- Fits a small electric gripper to a robot's standard tool flange.
- Datum: the flange's face and axis.
- Flange, ISO 9409-1-50-4-M6: four M6 threads on a 50 mm circle that take screws to 7 mm, a recess of 31.5 H7 x 6 mm, and a 6 mm dowel on the same circle, midway between two threads and 6 mm proud.
- Gripper: a body of 32 x 46 mm with a flat back. Its four M3 screws, 23 x 32 mm apart, reach 6 mm past that back. Its long side lines up with two opposite M6 threads.
- The gripper's back may sit up to 15 mm from the flange.
- Load: if the fingers snag, 290 N sideways at 134 mm from the flange.
- Tools are changed often, in coolant mist.
- 1,500 a year.

The two screw patterns do not match, so a plate must hold one set from each side. I turn it from 6061-T6, 74 mm across and 12 mm thick, drill it and anodise it.

A spigot 4 mm high centres it in the flange's recess with 0.04 mm of play. A 6.1 mm hole over the dowel sets the angle.

Two of the M6 screws lie partly under the gripper's body, so all four heads are sunk. The seat is 5 mm thick: an M6 x 12 then enters the flange by 7 mm, and its 6 mm head ends 1 mm below the face. The plate goes on first and the gripper covers those heads.

The four holes for the M3 screws are threaded 6.8 mm deep. A snag puts 290 x 0.122 = 35.4 N m on that face, or 35.4 / 0.023 / 2 = 770 N on each of two screws, which is 150 MPa in an M3.

The gripper must come off before two of the M6 screws can be reached, so each tool change works the four M3 screws, and threads in bare aluminium would wear out. I therefore tap those holes 3.65 mm across for stainless wire inserts, M3 x 4.5 mm long, for which the 6.8 mm of thread is deep enough. One of them leaves 1.5 mm of wall to the dowel's hole. The inserts go in after anodising, just under the face. Their tangs are broken off and taken out, because the screws reach past them.

The part in build123d (millimetres):

```python
"""Gripper adapter."""

import math
from build123d import *

PITCH = {2.5: 0.45, 3: 0.5, 4: 0.7, 5: 0.8, 6: 1, 8: 1.25}
CLEAR = {2.5: 2.9, 3: 3.4, 4: 4.5, 5: 5.5, 6: 6.6, 8: 9}
SINK = {2.5: 5, 3: 6, 4: 8, 5: 10, 6: 11, 8: 15}
SLIP = 0.04
LEAD_IN = 0.5
RECESS_D = 31.5
TOOL_PCD = 50
TOOL_DOWEL = 6
GRIPPER_WAY, ADAPTER_D, ADAPTER_T, ADAPTER_SEAT, ADAPTER_PILOT = 135, 74, 12, 5, 4
GRIPPER_SCREWS = (23, 32)


def polar(r, angle):
    return r * math.cos(math.radians(angle)), r * math.sin(math.radians(angle))


def bolt_circle(pcd, count, start=None):
    """Even places on a circle; they straddle the x axis unless start is given."""
    start = 180 / count if start is None else start
    return [polar(pcd / 2, start + k * 360 / count) for k in range(count)]


def chamfered(profile):
    """Corners (diameter, z) of a closed profile; a third number chamfers that corner."""
    corners = []
    for k, (d, z, *size) in enumerate(profile):
        if not size:
            corners.append((d, z))
            continue
        for other in (profile[k - 1], profile[(k + 1) % len(profile)]):
            share = size[0] / math.hypot((other[0] - d) / 2, other[1] - z)
            corners.append((d + (other[0] - d) * share, z + (other[1] - z) * share))
    return corners


def half_section(profile):
    with BuildSketch(Plane.XZ) as section:
        with BuildLine():
            Polyline(*[(d / 2, z) for d, z in chamfered(profile)], close=True)
        make_face()
    return section.sketch


def drill(face, spots, d, depth):
    """Holes into the part being built, from a plane that faces out of it."""
    with Locations(*[face.location * Pos(*spot) for spot in spots]):
        Cylinder(d / 2, depth, align=(Align.CENTER, Align.CENTER, Align.MAX), mode=Mode.SUBTRACT)


def tap_depths(m, grip):
    """Depth of thread and of core hole for a screw that goes in by grip."""
    return round(grip + 1.6 * PITCH[m], 1), round(grip + 3.3 * PITCH[m], 1)


def tap(face, spots, m, grip):
    """Holes for wire inserts; their thread is 1.3 pitches wider than the screw's."""
    thread, core = tap_depths(m, grip)
    drill(face, spots, m + 1.3 * PITCH[m], thread)
    drill(face, spots, m + 0.3 * PITCH[m], core)


def upward(z):
    return Plane.XY.offset(z)


GRIPPER_SPOTS = [(sx * GRIPPER_SCREWS[0] / 2, sy * GRIPPER_SCREWS[1] / 2) for sx, sy in ((1, 1), (-1, 1), (-1, -1), (1, -1))]
ADAPTER_DOWEL = [polar(TOOL_PCD / 2, -GRIPPER_WAY)]


def adapter_profile():
    pilot = RECESS_D - SLIP
    return [(0, -ADAPTER_PILOT), (pilot, -ADAPTER_PILOT, LEAD_IN), (pilot, 0), (ADAPTER_D, 0, 0.3), (ADAPTER_D, ADAPTER_T, 0.3), (0, ADAPTER_T)]


with BuildPart() as adapter:
    revolve(half_section(adapter_profile()), Axis.Z)
    drill(upward(ADAPTER_T), bolt_circle(TOOL_PCD, 4, 0), SINK[6] - 0.5, ADAPTER_T - ADAPTER_SEAT)
    drill(upward(ADAPTER_T), bolt_circle(TOOL_PCD, 4, 0), CLEAR[6], ADAPTER_T)
    drill(upward(ADAPTER_T), ADAPTER_DOWEL, TOOL_DOWEL + 0.1, ADAPTER_T)
    tap(upward(ADAPTER_T), GRIPPER_SPOTS, 3, 6)  # M3 x 4.5 stainless, fitted after anodising

result = adapter.part
```
